One motor of a small toy drone hangs shaft down beneath the fuselage, and this part holds it there. From the fuselage's flat mounting face, the 7 x 20 mm motor reaches 0.9 mm up into the body and 19.1 mm down to its shaft face; two 1.4 mm tapping screws come down 6.3 mm ahead of and behind the axis, reaching 3.6 mm below the face. A propeller hub 3.8 mm across begins 0.7 mm below the shaft face. The rotor pushes up toward the body with about 0.24 N, and this part also sees 1.2 mNm of torque, side knocks in 2 m falls and a motor can that may reach 100 °C. Yearly need: 100,000.

Heat decides the material. ABS softens at about the temperature this can may reach, so I mould the cup in PC-ABS.

It is a sleeve 8.8 mm across at its lower end, drawn along the motor's axis. The last 2.7 mm of the bore is a straight seat of 6.94 mm, broken only by two windows, which grips the 7 mm can. Above it only four ribs, 0.6 mm wide, carry that grip on. The rest of the bore is relieved and drafted, so over most of its length the motor rubs only on the ribs as it is pushed in.

A lip 0.9 mm thick stops the motor's face. Its 4.4 mm opening leaves 0.3 mm round the propeller's hub. The windows, 3.3 mm wide, bare the can to the air. They run out through the lip, so the tool shuts them off without a slide.

The screw bosses are 3 mm across at their lower ends, joined to the sleeve by webs, with pilots 4.8 mm deep.

The part in build123d (millimetres):

```python
"""Nose cup."""

import math
from functools import cache
from build123d import *

WALL = 0.9  # half the thickness of the webs at the screw bosses
DRAFT, WALL_DRAFT = 1, 0.6  # the smaller in the relieved bore and in screw holes
SUB = Mode.SUBTRACT
NOSE_FACE = 15.5
MOTOR_D = 7
PILOT_D = 1.05
PILOT_DEPTH = 4.8
LATCH_ANGLES = (60, 180, 300)
CUP_D = 8.8
CUP_TOP = 4.7
MOTOR_FACE = 3.8
LIP_BORE = 4.4
SEAT_D, SEAT_L, BORE_D, GRIP_W, NOSE_GRIPS = 6.94, 2.7, 7.14, 0.6, (45, 135, 225, 315)  # grips the 7 mm can
WINDOW_W, WINDOW_H, WINDOW_X = 3.3, 4.2, 3
LEAD_IN = 0.3
SPIDER_FOOT = 34.6
NOSE_SCREW_X = 6.3
NOSE_BOSS_D, NOSE_BOSS_FOOT, NOSE_BOSS_STEP_Z, NOSE_STEP_Z, NOSE_STEP = 3, 17.6, 21, 23.5, 0.25


def lean(height, angle=DRAFT):
    return abs(height) * math.tan(math.radians(angle))


def pin(at, d, z0, z1, draft=DRAFT):
    """A round boss or hole, d across at z0, that widens toward z1."""
    base = Plane((*at, z0), z_dir=(0, 0, z1 - z0))
    return Solid.make_cone(d / 2, d / 2 + math.copysign(lean(z1 - z0, draft), draft), abs(z1 - z0), base) if draft else Solid.make_cylinder(d / 2, abs(z1 - z0), base)


def brick(x0, x1, y0, y1, z0, z1, draft=0):
    """A block with these sizes at z0, that widens toward z1."""
    more = math.copysign(lean(z1 - z0, draft), draft)
    levels = [[(x0 - g, y0 - g, z), (x1 + g, y0 - g, z), (x1 + g, y1 + g, z), (x0 - g, y1 + g, z)] for z, g in ((z0, 0), (z1, more))]
    sides = [[levels[0][k - 1], levels[0][k], levels[1][k], levels[1][k - 1]] for k in range(4)]
    return Solid(Shell([Face(Wire.make_polygon(corners)) for corners in levels + sides]))


def pilot(at, floor, mouth):
    """The cored hole for a tapping screw."""
    return pin(at, PILOT_D, floor, mouth, WALL_DRAFT)


def turned(points):
    return Solid.revolve(Face(Wire.make_polygon([(r, 0, z) for r, z in points])), 360, Axis.Z)


def motor_bore(foot, grips=LATCH_ANGLES):
    """From the motor's face down to foot: a straight seat for the can, and ribs that carry it on through the drafted bore."""
    r, mouth, rib = SEAT_D / 2, BORE_D / 2 + lean(foot + SEAT_L, WALL_DRAFT), math.degrees(2 * GRIP_W / SEAT_D)
    side = [(r - 1, 1 - SEAT_L), (BORE_D / 2, -SEAT_L - 0.1), (mouth, foot), (r - 1, foot)]
    relief = Solid.revolve(Face(Wire.make_polygon([(x, 0, z) for x, z in side])), 360 / len(grips) - rib, Axis.Z)
    seat = turned([(0, 0), (r, 0), (r, foot + 2 * LEAD_IN), (mouth + LEAD_IN / 2, foot), (0, foot)]).rotate(Axis.Z, grips[0])
    return seat + [relief.rotate(Axis.Z, angle + rib / 2) for angle in grips]


def cup_window():
    """Open toward the lip, so that the mould needs no slide."""
    return brick(WINDOW_X, CUP_D / 2 + 1, -WINDOW_W / 2, WINDOW_W / 2, -WINDOW_H, 2, DRAFT)


@cache
def make_nose_cup():
    """Drawn upside down: the motor's shaft face is at z = 0 with the shaft up, and the fuselage's mounting face at z = -19.1."""
    foot, step, top = NOSE_FACE - SPIDER_FOOT, NOSE_FACE - NOSE_STEP_Z, CUP_TOP - MOTOR_FACE
    r, waist = CUP_D / 2, CUP_D / 2 + lean(step)
    with BuildPart() as cup:
        add(turned([(0, top), (r - 0.6, top), (r, top - 0.6), (waist, step), (waist + NOSE_STEP, step), (waist + NOSE_STEP + lean(foot - step), foot), (0, foot)]))
        with PolarLocations(0, 2):
            for d, z in ((NOSE_BOSS_D, NOSE_BOSS_FOOT), (NOSE_BOSS_D + 2 * NOSE_STEP, NOSE_BOSS_STEP_Z)):
                add(pin((NOSE_SCREW_X, 0), d, NOSE_FACE - z, foot))
            add(brick(MOTOR_D / 2, NOSE_SCREW_X, -WALL, WALL, NOSE_FACE - NOSE_BOSS_FOOT - 1, foot, DRAFT))
            add(pilot((NOSE_SCREW_X, 0), foot + PILOT_DEPTH, foot - 1), mode=SUB)
        add(motor_bore(foot, NOSE_GRIPS), mode=SUB)
        with PolarLocations(0, 2, 90):
            add(cup_window(), mode=SUB)
        add(pin((0, 0), LIP_BORE, -1, top + 1, 0), mode=SUB)
    return cup.part


result = make_nose_cup()
```
